Once four wires are punched into a row of slots at the back of a network jack, they need a cover that keeps them seated and lets their colours be read; each jack takes two, 2,000,000 a year, to UL 94 V-0. The row is about 4.2 mm thick, its middle lies 6.45 mm from the cable's axis, and its slots, at x = ±2.65 and ±5.75, have floors 5.1 mm in from the row's rear face and hold wires of 0.8 to 1.2 mm over the insulation. They are 1 mm wide at the floor and 1.7 mm at 1 mm in from the rear face, but in the middle 2 mm of the row's thickness they narrow to 0.7 mm to pinch the wire. On the row's outer side a pip at x = 0, 1.6 mm wide and 0.5 mm high, stands 3.2 to 4.6 mm in from that face, and the pair of covers must also steady a cable jacket of 7 to 8 mm that leaves straight to the rear.

Readable colours and a snap fit point to clear polycarbonate V0, moulded with one slide for the catch window. The same piece, turned half round, serves the other row, so one mould is enough.

Two skirts, 1.15 mm thick, straddle the row. The outer one springs over the pip, which then stands about 0.4 mm into a 2 mm wide window. Scallops in both skirts let the wires pass.

Four stuffers, 1.1 mm wide, enter the slots on the row's cable side only, 0.1 mm clear of the narrow middle, and end 1.1 mm above their floors. They touch the thickest insulation and leave a thin wire 0.3 mm to rise, so it can't climb out.

Toward the cable the back forms a jaw with a seat on a 6.8 mm circle, smaller than any jacket allowed. The jaw stops 1.95 mm short of the axis, so the two covers squeeze the jacket before they could meet. The back is crowned by 0.8 mm over the row.

CAD program (CadQuery, mm):

```python
"""Wire cap. The upper row's cap, built about the cable's axis.

y runs back from the jack's front face; the row's rear face lies at TOWER_Y.
"""

from math import radians, tan
import cadquery as cq

WALL = 1
DRAFT = 0.5
SLOPE = tan(radians(DRAFT))
GAP, PLAY = 0.05, 0.2  # at seams; between mouldings that move
SEAM_Y = 16.7
TOWER_Y = 28.7
TOWER_T = 4.4
ROW_OFFSET = 6.45
SLOT_XS = [-5.75, -2.65, 2.65, 5.75]
PIP_W = 1.6
PIP_Y = 24.1
PIP_L = 1.4
CAP_W, CAP_Y, CROWN = 16.3, TOWER_Y + GAP, 0.8
SKIRT_T = 1.15
OUTER_SKIRT_Y, INNER_SKIRT_Y, OUTER_SCALLOP_Y, INNER_SCALLOP_Y = 23.1, 24.7, 24.7, 25.3
SCALLOP_W, SCALLOP_END_W, SCALLOP_R = 2.2, 1.4, 0.6
JAW_Z, JAW_X, JAW_R, JAW_KNEE_X, JAW_KNEE_Z = 1.95, 4.8, 3, 7.3, 2.6
SEAT_D, CABLE_ROOM_W, STUFFER_W, STUFFER_T = 6.8, 4, 1.1, 1.1  # for a jacket of 7 to 8


def across(y):
    """The plane at depth y, seen from the front."""
    return cq.Workplane("XZ", origin=(0, y, 0))


def both_sides(half):
    """Completes and closes corners that are symmetric about their second axis."""
    return half + [(-u, v) for u, v in reversed(half)] + half[:1]


def pad(width, z0, z1, y0, y1, x=0, taper=0):
    """Extrudes a rectangle forward from y0 to y1, narrowing by the taper."""
    return (
        across(y0)
        .center(x, (z0 + z1) / 2)
        .rect(width, abs(z1 - z0))
        .extrude(y0 - y1, taper=taper)
    )


inside = TOWER_T / 2 - (CAP_Y - SEAM_Y) * SLOPE + PLAY / 2
outside, back = inside + SKIRT_T, CAP_Y + WALL

# Back, crowned over the row
cap = (
    cq.Workplane("YZ")
    .moveTo(back, ROW_OFFSET - outside)
    .threePointArc((back + CROWN, ROW_OFFSET), (back, ROW_OFFSET + outside))
    .lineTo(CAP_Y, ROW_OFFSET + outside)
    .lineTo(CAP_Y, 0)
    .lineTo(back, 0)
    .close()
    .extrude(CAP_W / 2, both=True)
)

# Skirts, scalloped where the wires pass
for side, rim, scallop in ((1, OUTER_SKIRT_Y, OUTER_SCALLOP_Y), (-1, INNER_SKIRT_Y, INNER_SCALLOP_Y)):
    cap = cap.union(pad(CAP_W, ROW_OFFSET + side * inside, ROW_OFFSET + side * outside, CAP_Y, rim, taper=DRAFT))
    notch = (
        cq.Sketch()
        .polygon(both_sides([(SCALLOP_W / 2, rim), (SCALLOP_END_W / 2, scallop)]))
        .vertices(">Y")
        .fillet(SCALLOP_R)
    )
    for x in SLOT_XS:
        cap = cap.cut(cq.Workplane("XY", origin=(x, 0, ROW_OFFSET)).placeSketch(notch).extrude(side * outside))

# Stuffers hold the wires down in the row's slots; the outer skirt springs over the pip and has its window
for x in SLOT_XS:
    cap = cap.union(
        pad(STUFFER_W, ROW_OFFSET - inside - PLAY, ROW_OFFSET - inside + STUFFER_T, CAP_Y, INNER_SKIRT_Y, x=x, taper=DRAFT)
    )
cap = cap.cut(pad(PIP_W + 2 * PLAY, ROW_OFFSET, ROW_OFFSET + outside, PIP_Y + PIP_L + PLAY, PIP_Y))

# Jaw: the seats of both caps squeeze the jacket, which passes a gap in the inner skirt
jaw = (
    cq.Sketch()
    .polygon(both_sides([(CAP_W / 2, 0), (CAP_W / 2, ROW_OFFSET - outside), (JAW_KNEE_X, JAW_KNEE_Z), (JAW_X, JAW_Z)]))
    .vertices(">>Y[1]")
    .fillet(JAW_R)
)
cap = cap.cut(across(CAP_Y).placeSketch(jaw).extrude(-WALL - CROWN))
cap = cap.cut(across(CAP_Y).circle(SEAT_D / 2).extrude(-WALL - CROWN))
room_end = CABLE_ROOM_W / 2 + (CAP_Y - INNER_SKIRT_Y) * SLOPE
cap = cap.cut(
    cq.Workplane("XY")
    .polyline([
        (-CABLE_ROOM_W / 2, CAP_Y),
        (-room_end, INNER_SKIRT_Y),
        (room_end, INNER_SKIRT_Y),
        (CABLE_ROOM_W / 2, CAP_Y),
    ])
    .close()
    .extrude(ROW_OFFSET)
)

result = cap
```
